In an air cylinder the rod seal sits in a gland that is open to the front. This piece shuts it.

- Behind it: a flat cap face, and in the middle the seal, whose heel is 14.2 mm across with an 11.6 mm neck that must pass through.
- In front: a circlip in a 22 mm bore, which bears only outside about 19 mm diameter.
- Room between cap and circlip: 0.6 mm, some of it needed to let the circlip snap in.
- At 10 bar the seal pushes forward with 84 N.
- Exposed to workshop dirt and damp.
- 8,000 a year.

The circlip can't reach the seal, so a flat ring has to bridge the gap: 21.8 mm outside to drop into the bore, and a 12 mm hole that clears the seal's neck by 0.2 mm all round.

It can be only 0.5 mm thick if the circlip is to have 0.1 mm of play. The seal pushes at about 6.6 mm radius and the circlip holds at 9.5 mm. Taken as a ring that tips, 84 N over that 2.9 mm arm gives about 260 MPa at the hole. Soft stainless would take a permanent dish; hard-rolled 301 springs back and does not rust.

The shape is a plain washer, pierced and blanked from strip in one stroke, which keeps hole and rim concentric. It also gives the circlip a square edge to bear on.

CAD program (CadQuery, mm):

```python
"""Seal retainer."""

import cadquery as cq

RETAINER_T = 0.5
RETAINER_D, RETAINER_HOLE_D = 21.8, 12

result = (
    cq.Workplane("XY")
    .circle(RETAINER_D / 2)
    .circle(RETAINER_HOLE_D / 2)
    .extrude(RETAINER_T)
)
```
